- Carries the left shank of a walking exoskeleton and turns it about the knee.
- All places count from the pivot's centre, leg straight.
- Two pivot halves enter from the sides: 16 mm spigots, and collars 30 mm across and 3 mm thick, clamped by a screw.
- A 10 mm pin, 31.8 mm forward and 31.8 mm up, takes 5.2 kN from two links, whose inner faces run 8.2 mm off the middle plane.
- The drive's round case reaches 62 mm from the pivot.
- Rubber stops in the case end the knee's travel on two flanks, each 12 mm from the middle: the front one 58 mm below with the leg straight, the rear one 34 mm below at full bend.
- Shank tube: 24.95 mm outside, fixed in this part for good. It ends 78 mm below, and leans 4.5° inward at its foot about a point 100 mm below. A 4 mm pin crosses it from behind, 88 mm below.
- A shin bracket pulls forward on two M6 screws, 87 and 117 mm below and 3 mm inboard, with 2.1 kN each.
- An M3 screw holds a guard on the drive arm.
- Torque: 120 N m at the knee, 127 N m sideways.
- Yearly need: 100.

Two widths meet in this piece. Between the links it may be only 16 mm thick; below the case it must surround a 25 mm tube. A 24 mm neck joins them, and the sideways 127 N m bend it with 127 / 1.024 = 124 MPa. The knee's 120 N m add up to 120 / 1.536 = 78 MPa at its corners, and the sum of 202 MPa still suits 7075-T6.

The socket starts 65 mm below the pivot, 3 mm clear of the case, and is 32 mm wide. It grips about 48 mm of the tube, nearly two diameters. Its 25.05 mm bore leaves 0.05 mm all round for glue, and a 4 mm cross hole takes the pin.

Behind the tube the wall is 3.5 mm; on the inner side the lean thins it to 1.4 mm at the foot. In front the socket reaches 28 mm from the middle, so that 15.5 mm of metal take the M6 threads, 11.5 mm deep.

It is milled from both sides. The bore follows on an angle plate, which gives the lean without a bent tube.

The model, in OpenSCAD:

```openscad
// Left knee crank.

$fn = 96;
eps = 0.1;

SHANK_LEAN = 4.5;  // the shank leans inward from this far below the knee
SHANK_KINK = 100;
CRANK_R = 45;
PIN_D = 9.97;  // undersize reamer, for an m6 dowel pressed into aluminium
EYE_R = 9.5;
CRANK_T = 16;
CRANK_HUB = 19;
NECK = 24;
CRANK_LEAD = 135;  // from the crank pin to the limb
CRANK_BORE = 16;
SHAFT_COLLAR = 30;
CRANK_WEB = 10;
PIN_COLLAR = 13;
COLLAR_T = 1;
SOCKET_Y = [-68, -126];  // the knee crank's socket for the tube
SOCKET_W = 32;
SOCKET_FRONT = 28;
TUBE_D = 25;
TUBE_Z = -78;
TUBE_PIN = -88;
ARM_Z = -102;
ARM_SCREWS = [[15, -3], [-15, -3]];
PITCH = [[3, 0.5], [6, 1]];  // ISO metric coarse
JOURNAL_ROOT = 0.5;

// The crank pin, and the direction of the arm's flank that looks toward the neck; the limb runs along -y.
pin_angle = 180 - CRANK_LEAD;
pin = CRANK_R * [sin(pin_angle), cos(pin_angle)];
near = pin_angle + acos((CRANK_HUB - EYE_R) / CRANK_R);  // counts from +y toward +x

function unit(v) = v / norm(v);

// The arc that rounds corner p between its neighbours.
function corner_arc(before, p, after, radius, steps = 12) =
    let (
        back = unit(before - p),
        on = unit(after - p),
        half = acos(back * on) / 2,
        centre = p + unit(back + on) * radius / sin(half),
        start = p + back * radius / tan(half) - centre,
        from = atan2(start[1], start[0]),
        turn = -sign(cross(back, on)) * (180 - 2 * half)
    )
    [for (k = [0 : steps]) centre + radius * [cos(from + turn * k / steps), sin(from + turn * k / steps)]];

// A polygon through corners [x, y, radius].
module rounded(corners) {
    n = len(corners);
    p = [for (c = corners) [c[0], c[1]]];
    polygon([
        for (k = [0 : n - 1])
            each corners[k][2] > 0
                ? corner_arc(p[(k + n - 1) % n], p[k], p[(k + 1) % n], corners[k][2])
                : [p[k]]
    ]);
}

// A hole down from the origin, with a 45 degree lead-in.
module bore(d, depth, lead = 0) {
    translate([0, 0, -depth])
        cylinder(h = depth + eps, d = d);
    if (lead > 0)
        translate([0, 0, -lead])
            cylinder(h = lead + eps, r1 = d / 2, r2 = d / 2 + lead + eps);
}

// A blind thread, with the tap drill's run-on and point.
module tapped(d, depth) {
    pitch = lookup(d, PITCH);
    core = d - pitch;
    run_on = depth + 2 * pitch;
    rotate_extrude()
        polygon([
            [0, eps], [d / 2, eps], [d / 2, -depth], [core / 2, -depth],
            [core / 2, -run_on], [0, -run_on - 0.3 * core]
        ]);
}

module crank_outline(neck_end) {
    offset(r = -7) offset(delta = 7) {
        hull() {
            circle(CRANK_HUB);
            translate(pin) circle(EYE_R);
        }
        translate([-NECK / 2, neck_end])
            square([NECK, -neck_end]);
    }
}

// Hub, crank arm and neck.
module crank_head(neck_end) {
    difference() {
        linear_extrude(CRANK_T, center = true)
            crank_outline(neck_end);

        cylinder(h = CRANK_T + 2 * eps, d = CRANK_BORE, center = true);
        translate(pin)
            cylinder(h = CRANK_T + 2 * eps, d = PIN_D, center = true);
        for (side = [0, 1]) mirror([0, 0, side]) {
            translate([0, 0, CRANK_T / 2])
                bore(SHAFT_COLLAR + 1, (CRANK_T - CRANK_WEB) / 2);
            translate([pin[0], pin[1], CRANK_T / 2])
                bore(PIN_COLLAR + 1, COLLAR_T);
            translate([0, 0, CRANK_WEB / 2])
                bore(CRANK_BORE, 1, JOURNAL_ROOT + 0.1);
        }

        // On the arm's flank near the eye, where the arm is hardly bent.
        translate(pin)
            rotate([0, 0, 90 - near])
                translate([EYE_R, -12, 0])
                    rotate([0, 90, 0])
                        tapped(3, 7.5);
    }
}

module socket() {
    linear_extrude(SOCKET_W, center = true)
        rounded([
            [SOCKET_FRONT, SOCKET_Y[1], 2],
            [SOCKET_FRONT, SOCKET_Y[0] - 12, 6],
            [NECK / 2, SOCKET_Y[0], 5.2],
            [NECK / 2, SOCKET_Y[0] + 3, 0],
            [-NECK / 2, SOCKET_Y[0] + 3, 0],
            [-NECK / 2, SOCKET_Y[0], 5.2],
            [-SOCKET_W / 2, SOCKET_Y[0] - 12, 10],
            [-SOCKET_W / 2, SOCKET_Y[1], 2]
        ]);
}

module right_knee_crank() {
    difference() {
        union() {
            crank_head(SOCKET_Y[0] - 2);
            socket();
        }

        // up the tube, which leans inward at its foot
        translate([0, -SHANK_KINK, 0]) rotate([SHANK_LEAN, 0, 0]) {
            translate([0, -30, 0])
                rotate([90, 0, 0])
                    bore(TUBE_D + 0.05, 30 + SHANK_KINK + TUBE_Z);
            translate([-SOCKET_W / 2, SHANK_KINK + TUBE_PIN, 0])
                rotate([0, -90, 0])
                    bore(4, SOCKET_W / 2);
        }

        for (s = ARM_SCREWS)
            translate([SOCKET_FRONT, ARM_Z + s[0], s[1]])
                rotate([0, 90, 0])
                    tapped(6, 11.5);
    }
}

mirror([0, 0, 1]) right_knee_crank();
```
